Under the bonnet of a small push-together toy rover sits a chin piece that holds the front axle and plugs the whole nose into the body. Taking x from the body joint (back positive), y from the centreline and z from the floor, the 1.5 mm axle lies at x -12, z 7.3, is laid in from above and turns freely, with wheel hubs from y ±17.9 outward; the body has ribbed sockets for 2.0 mm pegs, 3.0 mm deep, at x 0, y ±9.5, z 7.9, and each of these joints is pulled with 5 N. The bonnet meets it at z 7.9 with 2.0 mm pegs, 2.8 mm long, at x -6, y ±12.8, and is first hung by a 6.0 x 1.4 mm window in its bumper, centred at z 10.2 and x -28.5, then swung down; 100,000 are needed a year.

The axle and the bonnet both come from above, so this is an open tub, moulded in ABS with 1.1 mm walls. The axle lies in round-bottomed slots, 1.62 mm wide, in blocks that at the axle are 3.5 mm long and reach in from the sides to y ±12.7. The bonnet closes them.

The mould parts at the rim, z 7.9. That plane runs through the axes of the two 2.0 mm pegs for the body, so they need no slides. Each peg stands on a 3.8 mm wide lug, which carries its pull into the wall.

In front, a tab of 5.84 x 1.24 mm on a short post fills the bumper's window with 0.08 mm of room all round, so the bonnet can hang and swing on it. The tab juts 1.5 mm forward of its post, 1.7 mm above the rim, and neither half of the mould can fill that gap, so the mould needs one slide here, drawn forward. The bonnet's pegs enter 3.0 mm deep sockets with three crush ribs each. The notched chin and the two intakes in the rim are there for looks.

CAD program (CadQuery, mm):

```python
"""Lower nose."""

from math import radians, tan
import cadquery as cq

WALL = 1.0
DRAFT = 1.0
LEAN = tan(radians(DRAFT))
LEAD_IN = 0.3
PEG_D, PEG_LENGTH = 2.0, 2.8  # body pegs
CRUSH, RIB_ROOM = 0.15, 0.1  # a peg's interference on the ribs of its socket and its play between them, on the diameter
RIB_LAND = 0.05  # taken off a rib's crest. A rib yields at about 9 N a millimetre, which keeps the boss under 20 MPa
SOCKET_D = 4.0
FAR = 60  # reach of cutting bodies
WHEEL_D = 14.6
WHEEL_OUTSIDE = 25  # from the middle to the rim's face
AXLE_D = 1.5
AXLE_PLAY = 0.12
AXLE_Z = WHEEL_D / 2
FRONT_X = -12
NOSE_RIM = 7.9
NOSE_PLAN = [(-29.1, 0), (-28.7, 4.9), (-27.7, 9), (-26.1, 12.4), (-23.3, 14.2), (-19.2, 15.7), (-14.5, 16.8), (-7.5, 17.6), (0, 17.8), (4, 17.8)]
FENDER_ROWS = [(7.9, 29.1, 17.85), (10.5, 28.85, 17.78), (13, 27.7, 17.7), (15, 26.1, 17.56), (16.6, 24.2, 17.3), (18, 21.8, 16.6), (19.1, 18.6, 14.5), (19.7, 14.6, 10.5), (19.95, 11, 6)]  # height, length, half width
SLOT_WIDTH, SLOT_Z = 6, (9.5, 10.9)  # window in the bumper, filled by the lower nose's hook
LAMP_BACK = (-26.1, 10.3)
LAMP_SWEEP = 19
NOSE_PEGS = [(-6, 12.8)]
FRONT_BEARING_Y, BEARING_WIDTH = 12.6, 3.8  # the bearings reach in from the sides to here
CHIN_Z, CHIN_WALL = 3, 1.1
CHIN_ROWS = [(CHIN_Z, 25.8, 15), (5.4, 27.5, 16.6), (NOSE_RIM, 28.8, 17.6)]
TUNNEL, TUNNEL_END = [(5.4, CHIN_Z), (2.8, 5.2)], -15
INTAKE, INTAKE_END = [(4.9, NOSE_RIM), (7.4, 6.4), (11.1, 6.5), (12.4, NOSE_RIM)], -22.7
HOOK_SUNK, HOOK_PLAY = 0.12, 0.16  # of the hook's face in the bumper's window
HOOK_POST = (-27.2, -25.8)
PLUG_Y, PLUG_LUG = 9.5, 3.8  # pegs into the belly
WAIST_Z = 13.5


def both_sides(half):
    """Points (x, y) of one side, continued round the other."""
    return [(x, -y) for x, y in reversed(half) if y] + list(half)


def both_hands(half):
    """Points (y, z) of one side, continued round the other."""
    return [(-y, z) for y, z in reversed(half) if y] + list(half)


def across(points):
    """A side outline, extruded over the whole width."""
    return cq.Workplane("XZ", origin=(0, FAR, 0)).polyline(points).close().extrude(2 * FAR)


def along(points, x0, x1):
    """A front outline, extruded from x0 to x1."""
    return cq.Workplane("YZ", origin=(x0, 0, 0)).polyline(points).close().extrude(x1 - x0)


def block(xs, ys, root, tip, draft=DRAFT):
    """A block that has these sizes at the height of its root and narrows toward its tip."""
    (x0, x1), (y0, y1), less = sorted(xs), sorted(ys), abs(tip - root) * tan(radians(draft))
    return (
        cq.Workplane("XY", origin=((x0 + x1) / 2, (y0 + y1) / 2, root))
        .rect(x1 - x0, y1 - y0)
        .workplane(offset=tip - root)
        .rect(x1 - x0 - 2 * less, y1 - y0 - 2 * less)
        .loft(ruled=True)
    )


def about(middle, size):
    return middle - size / 2, middle + size / 2


def turned(profile, at=(0, 0)):
    """A profile (radius, height), revolved about an upright axis."""
    return cq.Workplane("XZ", origin=(*at, 0)).polyline(profile).close().revolve(360, (0, 0, 0), (0, 1, 0))


def post(at, d, tip, root, draft=DRAFT):
    """A round post with diameter d at its tip, which widens toward its root."""
    return turned([(0, tip), (d / 2, tip), (d / 2 + abs(root - tip) * tan(radians(draft)), root), (0, root)], at)


def peg(y, z, d, root, tip, lead=LEAD_IN):
    """A straight peg with a lead-in, which points toward +x."""
    profile = [(root, 0), (root, d / 2), (tip - lead, d / 2), (tip, d / 2 - lead * 0.7), (tip, 0)]
    return cq.Workplane("XY", origin=(0, y, z)).polyline(profile).close().revolve(360, (0, 0, 0), (1, 0, 0))


def bore(at, d, mouth, floor, lead=0.2):
    """A straight hole with a lead-in."""
    return turned([(0, mouth), (d / 2 + lead, mouth), (d / 2, mouth - lead), (d / 2, floor), (0, floor)], at)


def rib(mouth, floor):
    """A crush rib with its crest on the z axis and its root toward +x. It rises from the mouth of its hole."""
    sections = []
    for z, back in ((mouth, LEAD_IN), (mouth - 2 * LEAD_IN, 0), (floor, 0)):
        half = (1 - back) * tan(radians(30))
        sections.append(cq.Wire.makePolygon([(back, 0, z), (1, -half, z), (1, half, z)], close=True))
    return cq.Workplane(obj=cq.Solid.makeLoft(sections, True))


def socket(at, d, mouth, floor):
    """A hole for a round peg of that diameter. Three crush ribs take up the scatter of the sizes, so the boss doesn't split."""
    hole = bore(at, d + RIB_ROOM, mouth, floor)
    crest = rib(mouth, floor).translate(((d - CRUSH) / 2 - RIB_LAND, 0, 0))
    for angle in (0, 120, 240):
        hole = hole.cut(crest.rotate((0, 0, 0), (0, 0, 1), angle).translate((*at, 0)))
    return hole.union(post(at, d - CRUSH, floor, mouth, 0))  # the ribs' lands lie on one diameter, which a plug gauge checks


def pairs(places):
    return [(x, side * y) for x, y in places for side in (-1, 1)]


def nose_outline(z, length, half):
    """The plan of the nose at a height, drawn to that length and half width."""
    plan = [(x * length / -NOSE_PLAN[0][0] if x < 0 else x, y * half / NOSE_PLAN[-1][1]) for x, y in NOSE_PLAN]
    return cq.Workplane("XY", origin=(0, 0, z)).spline(both_sides(plan)).close()


def axle_slot(x, d):
    """A round-bottomed slot, open upward."""
    return (
        cq.Workplane("XZ", origin=(x, WHEEL_OUTSIDE, AXLE_Z))
        .circle(d / 2)
        .extrude(2 * WHEEL_OUTSIDE)
        .union(block(about(x, d), about(0, 2 * WHEEL_OUTSIDE), AXLE_Z, WAIST_Z, -DRAFT))
    )


def tunnel(grow=0.0):
    """The notch in the chin, which runs out toward the axle."""
    (foot, _), (crest, top) = TUNNEL
    slope = (foot - crest) / (top - CHIN_Z)
    notch = along(both_hands([(crest + grow / 2, top + grow), (foot + 1.6 * grow + slope, CHIN_Z - 1)]), -FAR, 0)
    return notch.intersect(
        across([(-FAR, 0), (TUNNEL_END + 2 * grow + 6, 0), (TUNNEL_END + 2 * grow - 6, 2 * CHIN_Z + grow / 2), (TUNNEL_END - 12, 3 * CHIN_Z), (-FAR, 3 * CHIN_Z)])
    )


def chin(wall=0.0):
    """The tub of the lower nose; with a wall, the room inside it."""
    rows = [nose_outline(z + 0.2 * wall, length - 1.1 * wall, half - wall).val() for z, length, half in CHIN_ROWS]
    return (
        cq.Workplane(obj=cq.Solid.makeLoft(rows))
        .intersect(across([(-FAR, CHIN_Z + wall), (-wall - (NOSE_RIM - CHIN_Z) * LEAN, CHIN_Z + wall), (-wall + 2 * LEAN, NOSE_RIM + 2), (-FAR, NOSE_RIM + 2)]))
        .cut(tunnel(wall))
    )


def intake(side):
    """A notch in the rim. Its outer side is swept like the lamp over it, so it leaves no knife edge on the wall."""
    sections = []
    for x in (NOSE_PLAN[0][0] - 1, INTAKE_END):
        outline = [(y + (LAMP_BACK[0] - x) * tan(radians(LAMP_SWEEP)) * (y > LAMP_BACK[1]), z) for y, z in INTAKE]
        outline += [(outline[-1][0], NOSE_RIM + 1), (outline[0][0], NOSE_RIM + 1)]
        sections.append(cq.Wire.makePolygon([(x, side * y, z) for y, z in outline], close=True))
    return cq.Workplane(obj=cq.Solid.makeLoft(sections, True))


def hook():
    """The tab that fills the bumper's window, on its post. The upper nose is hung on it and swung down on to its pegs."""
    (front, back), (under, top), width = HOOK_POST, about(sum(SLOT_Z) / 2, SLOT_Z[1] - SLOT_Z[0] - HOOK_PLAY), SLOT_WIDTH - HOOK_PLAY
    _, length, half = FENDER_ROWS[1]
    foot = TUNNEL[1][1] + WALL / 2
    return (
        nose_outline(under, length - HOOK_SUNK, half)
        .extrude(top - under)
        .intersect(block((-FAR, front + 0.1), about(0, width), under, top, 0))
        .union(block((front - 0.1, back), about(0, width + 2 * (top - foot) * LEAN), foot, top))
    )


room = chin(CHIN_WALL)
room = room.cut(block((-FAR, HOOK_POST[0] + 0.3), about(0, SLOT_WIDTH + 1), 0, NOSE_RIM + 1))  # ties the hook's post to the wall
for at in pairs(NOSE_PEGS):
    room = room.cut(post(at, SOCKET_D, NOSE_RIM, 0))
for side in (-1, 1):  # lower halves of the front bearings
    room = room.cut(block(about(FRONT_X, BEARING_WIDTH), (side * FRONT_BEARING_Y, side * FAR), 0, NOSE_RIM))

nose = chin().cut(room)
for at in pairs(NOSE_PEGS):
    nose = nose.cut(socket(at, PEG_D, NOSE_RIM, NOSE_RIM - PEG_LENGTH - 0.2))
nose = nose.cut(axle_slot(FRONT_X, AXLE_D + AXLE_PLAY)).union(hook())
for side in (-1, 1):
    nose = (
        nose.cut(intake(side))
        .union(block((-WALL, 0), about(side * PLUG_Y, PLUG_LUG), NOSE_RIM, NOSE_RIM + PLUG_LUG / 2))
        .union(peg(side * PLUG_Y, NOSE_RIM, PEG_D, -WALL / 2, PEG_LENGTH))
    )

result = nose
```
